Carrier for the electrics in a robot cell's cabinet, one per cell, 400 a year. x is from the middle, y from the cabinet's front, z from the floor.

It is fixed to the deck (top z = 160; M6 at x = 2, y = 805 and 1,226) and to the mast's rear face (y = 673; M6 at x = 2, z = 400 and 680). The mast's sole reaches y = 745 and z = 180.

It holds 12 kg: a top-hat rail at z = 740 (M5 at y = 738, 990, 1,242) and seven units, each with M5 above and below. Their y, middle z and hole spacing: 850, 520, 146; 1,015, 520, 146; 1,090, 520, 166; 1,186, 520, 181; 1,096, 280, 143; 800, 290, 126; 905, 290, 86.

Units are up to 150 deep and face +x. The doors' skins are at x = ±173, the upright stiffeners on them (y = 740 to 780 and 1,110 to 1,150) reach in to ±155, and an air tank behind reaches x = -33. It must conduct to earth: deck and mast are painted, so the earth terminals on its rail bond it.

The depth decides where the sheet stands. With its face at x = -20, the deepest unit ends at 130, 43 mm short of the door's skin and 25 mm short of the stiffener in front of it. Behind, the nuts and the tips of the M5 screws end at about -29, clear of the tank.

I use galvanised DX51D, laser-cut and folded. Left unpainted, it gives every screwed unit a bare metal path to earth.

Two flanges, each reaching 36 mm from the face, turn towards the units: one onto the deck and one onto the mast. Fixed on two edges at right angles, the sheet can't swing, and all four M6 screws are reached from the same door as the units.

Below z = 280 the sheet starts at y = 755 instead of at the mast, which clears the sole. It ends at y = 1,256, just past the rail, and at z = 820, above the rail's devices. The 17 holes for rail and units are plain 5.5 mm, with nuts behind, since 2 mm is too thin for an M5 thread.

The model, in build123d:

```python
"""Backplate."""

import functools
from build123d import *

class Sizes:
    """A group of named sizes."""

    def __init__(self, **sizes):
        self.__dict__.update(sizes)


CLEARANCE = {3: 3.4, 4: 4.5, 5: 5.5, 6: 6.6, 8: 9, 10: 11, 12: 13.5, 16: 17.5}
BASE_AXIS_Y = 405
DECK_Z = 160
COLUMN_D = 250
SKIM = 1  # milled off the mast's front, where the lift's rails sit
CARRIAGE_T = 14
CARRIAGE_Y = BASE_AXIS_Y + COLUMN_D / 2
SLIDER = Sizes(w=48, h=40, length=84, screws=35, thread=8, zs=(300, 515))
POST_D = 80
RAIL_Y = CARRIAGE_Y + CARRIAGE_T + SLIDER.h
WEB_Y = RAIL_Y - SKIM + POST_D
WEB_T = 10
SOLE_Y = (455, 745)
SKIN = 2
BACKPLATE = Sizes(x=-20, end=1256, top=820, flange=36, heel=280)
DIN_Z, DIN_Y = 740, (728, 1252)
PLATE_DEVICES = [
    ("Controller", "fanless motion controller 24 V 30 W, EtherCAT master, CAN FD", 850, 200, 130, 100, 2100, 520),
    ("Motion monitor", "two-channel safety controller 24 V 6 W, PL d: monitors position, speed and torque of six axes by CAN FD and FSoE, two safe outputs", 1015, 60, 130, 100, 650, 520),
    ("Lift drive", "servo drive 230 V 750 W, EtherCAT with FSoE, safe torque off, safely limited speed and torque, brake chopper, brake output, limit inputs", 1090, 60, 150, 150, 1300, 520),
    ("Drive supply", "power supply 230 V to 48 V 42 A, 2000 W, with fan, latching off on overload", 1096, 295, 127, 41, 1950, 280),
    ("Brake shunt", "shunt regulator 48 V, clipping at 54 V, with 200 W resistor", 800, 130, 110, 90, 1100, 290),
    ("Precharge resistor", "aluminium-clad resistor 10 ohm 50 W with thermal fuse", 905, 30, 70, 16, 60, 290),
    ("Lift resistor", "aluminium-clad braking resistor 50 ohm 200 W with thermal switch", 1186, 40, 165, 20, 320, 520)]
UP = Vector(0, 0, 1)
LEFT = Vector(-1, 0, 0)
BACK = Vector(0, 1, 0)
ON_Z0 = (Align.CENTER, Align.CENTER, Align.MIN)


def grid_of(xs, ys, z=0):
    return [Vector(x, y, z) for x in xs for y in ys]


def both(size, middle=0):
    """Two places, size apart."""
    return middle - size / 2, middle + size / 2


def folded(plane, points, t, radius=None):
    """Section of a bent sheet, t thick, whose middle runs through the points; the inside radius is t unless given."""
    middle = Wire.make_polygon([Vector(p) for p in points], close=False)
    corners = [v for v in middle.vertices() if any((Vector(v) - Vector(p)).length < 1e-6 for p in points[1:-1])]
    middle = middle.fillet_2d((radius or t) + t / 2, corners)
    edges = []
    for edge in middle.edges():
        across = [(edge @ u, (edge % u).cross(UP) * t / 2) for u in (0, 0.5, 1)]
        left, right = [p + n for p, n in across], [p - n for p, n in across]
        run = (lambda q: Edge.make_line(q[0], q[2])) if edge.geom_type == GeomType.LINE else (lambda q: Edge.make_three_point_arc(*q))
        edges += [run(left), run(right)]
    for end, toward in ((points[0], points[1]), (points[-1], points[-2])):
        n = (Vector(toward) - Vector(end)).normalized().cross(UP) * t / 2
        edges.append(Edge.make_line(Vector(end) + n, Vector(end) - n))
    face = Face(Wire(edges))
    return plane * (face if face.normal_at().Z > 0 else -face)


def peg(points, along, d, length, mode=Mode.ADD):
    """Cylinders that rise from the points."""
    with Locations(*[Plane(p, z_dir=along).location for p in points]):
        return Cylinder(d / 2, length, align=ON_Z0, mode=mode)


def upright(y):
    """A sketch plane across the cabinet: u is x, v is z, and it faces the front."""
    return Plane.XZ.offset(-y)


def backplate_screws(z):
    return grid_of([BACKPLATE.x + BACKPLATE.flange - 14], (SOLE_Y[1] + 60, BACKPLATE.end - 30), z)


def backplate_web_screws(y):
    return [Vector(BACKPLATE.x + BACKPLATE.flange - 14, y, z) for z in (400, 680)]


def device_screws(device, x):
    _, _, y, _, height, _, _, z = device
    return [Vector(x, y, v) for v in both(height + 16, z)]


def din_screws(x):
    return [Vector(x, y, DIN_Z) for y in (DIN_Y[0] + 10, sum(DIN_Y) / 2, DIN_Y[1] - 10)]


def mounting_screws(x):
    return din_screws(x) + [p for device in PLATE_DEVICES for p in device_screws(device, x)]


@functools.cache
def make_backplate():
    """Its face is at BACKPLATE.x; its flanges are screwed to the deck and to the mast."""
    b, front = BACKPLATE, WEB_Y + WEB_T
    x = b.x - SKIN / 2
    with BuildPart() as plate:
        extrude(folded(upright(SOLE_Y[1] + 10), [(b.x + b.flange, DECK_Z + SKIN / 2), (x, DECK_Z + SKIN / 2), (x, b.top)], SKIN), SOLE_Y[1] + 10 - b.end)
        extrude(folded(Plane.XY.offset(b.heel), [(b.x + b.flange, front + SKIN / 2), (x, front + SKIN / 2), (x, b.end)], SKIN), b.top - b.heel)
        peg(backplate_screws(DECK_Z), UP, CLEARANCE[6], SKIN, Mode.SUBTRACT)
        peg(backplate_web_screws(front), BACK, CLEARANCE[6], SKIN, Mode.SUBTRACT)
        peg(mounting_screws(b.x), LEFT, CLEARANCE[5], SKIN, Mode.SUBTRACT)
    return plate.part


result = make_backplate()
```
